Three belt drives sit in a row in a robot's forearm: two motors and an idler. Each needs a carrier on the forearm's deck that can be moved to tension its belt. One design should serve all three, 1,800 a year.

From the drive's axis, with x along the belt: the deck has M4 threads at (±24, ±52). The unit on top has a Ø50 pilot, 3 mm high, a 60 mm square body or a Ø80 rim, and four M5 screws on Ø70 at 45°. The screws come from above and reach 5 mm past the unit's flange. Shaft and pulley hang down through the deck.

The nearest neighbour's axis is 78 mm away, and it moves too. Along the belt, fixed sheet feet stand on the deck from 37.9 mm off the axis. The cover leaves 120 mm across. The hardest belt pulls with 435 N, 36 mm below the deck. Allow 3 mm of movement either way.

This is a flat plate with holes, so it is laser cut, 68 × 117 mm, then drilled, tapped and zinc plated.

The M5 screws leave only 5 mm for their thread. In S235 steel a 5 mm plate gives them a full diameter of engagement, which would be thin in aluminium.

Four slots, 4.5 mm wide, let it slide 3 mm each way. They lie outside the motor's body and the idler's rim, so a key reaches them with the unit in place. With some 3 kN in each M4, friction holds 4 × 3,000 × 0.15 = 1,800 N, well over the belt's 435 N. At 68 mm wide, two neighbours 78 mm apart still clear each other by 4 mm when both slide together. The fixed feet are closer: at full slide the plate's edge is 34 + 3 = 37 mm out and clears them by 0.9 mm, so it can't grow wider.

The pilot's hole has 0.3 mm of play. A notch, 28 × 26 mm, in each end between the slots saves weight in a moving arm.

CAD program (FreeCAD, mm):

```python
"""Motor plate. Carries a 60 mm motor or the idler, and slides to tension the belt"""

import math
import FreeCAD as App
import Part
from FreeCAD import Vector

METRIC = {  # pitch, tap drill, clearance hole, cap head across, key
    3: (0.5, 2.5, 3.4, 5.5, 2.5), 4: (0.7, 3.3, 4.5, 7, 3), 5: (0.8, 4.2, 5.5, 8.5, 4), 6: (1, 5, 6.6, 10, 5), 8: (1.25, 6.8, 9, 13, 6)}
MOTOR_60 = dict(frame=60, pilot=50, circle=70, screw=5, ear=7, shaft=14, reach=30, key=(5, 14), end_screw=5)
LIFT_MOTOR = dict(MOTOR_60, stator=62, brake=28)  # 400 W
RAIL_Y = 52
PLATE_SIZE, PLATE_THICK, PLATE_SLOT_X, PLATE_SLIDE = (68, 117), 5, 24, 6  # the slots tension the belts
PLATE_NOTCH = (28, 26)


def bolt_circle(d, count, start=0.0, centre=(0, 0)):
    turns = [math.radians(start + 360 * k / count) for k in range(count)]
    return [(centre[0] + d / 2 * math.cos(a), centre[1] + d / 2 * math.sin(a)) for a in turns]


def motor_screws(motor):
    return bolt_circle(motor["circle"], 4, 45)


def rounded_block(length, width, radius, y=0):
    """Block of the plate's thickness, centred on (0, y), with rounded upright edges"""
    block = Part.makeBox(length, width, PLATE_THICK, Vector(-length / 2, y - width / 2, 0))
    upright = [e for e in block.Edges if e.BoundBox.ZLength > PLATE_THICK / 2]
    return block.makeFillet(radius, upright)


def slot(x, y, slide, d):
    """Slot along x, with its centre at (x, y)"""
    r = d / 2
    x1, x2 = x - slide / 2, x + slide / 2
    outline = Part.Wire([
        Part.LineSegment(Vector(x1, y - r, 0), Vector(x2, y - r, 0)).toShape(),
        Part.Arc(Vector(x2, y - r, 0), Vector(x2 + r, y, 0), Vector(x2, y + r, 0)).toShape(),
        Part.LineSegment(Vector(x2, y + r, 0), Vector(x1, y + r, 0)).toShape(),
        Part.Arc(Vector(x1, y + r, 0), Vector(x1 - r, y, 0), Vector(x1, y - r, 0)).toShape(),
    ])
    return Part.Face(outline).extrude(Vector(0, 0, PLATE_THICK))


plate = rounded_block(*PLATE_SIZE, 4)
cuts = [Part.makeCylinder(LIFT_MOTOR["pilot"] / 2 + 0.15, PLATE_THICK)]
for x, y in motor_screws(LIFT_MOTOR):
    cuts.append(Part.makeCylinder(LIFT_MOTOR["screw"] / 2, PLATE_THICK, Vector(x, y, 0)))  # tapped M5
for side in (-1, 1):
    for end in (-1, 1):
        cuts.append(slot(side * PLATE_SLOT_X, end * RAIL_Y, PLATE_SLIDE, METRIC[4][2]))
for end in (-1, 1):
    cuts.append(rounded_block(PLATE_NOTCH[0], 2 * PLATE_NOTCH[1], 6, end * PLATE_SIZE[1] / 2))
plate = plate.cut(cuts)

result = plate
Part.show(result)
```
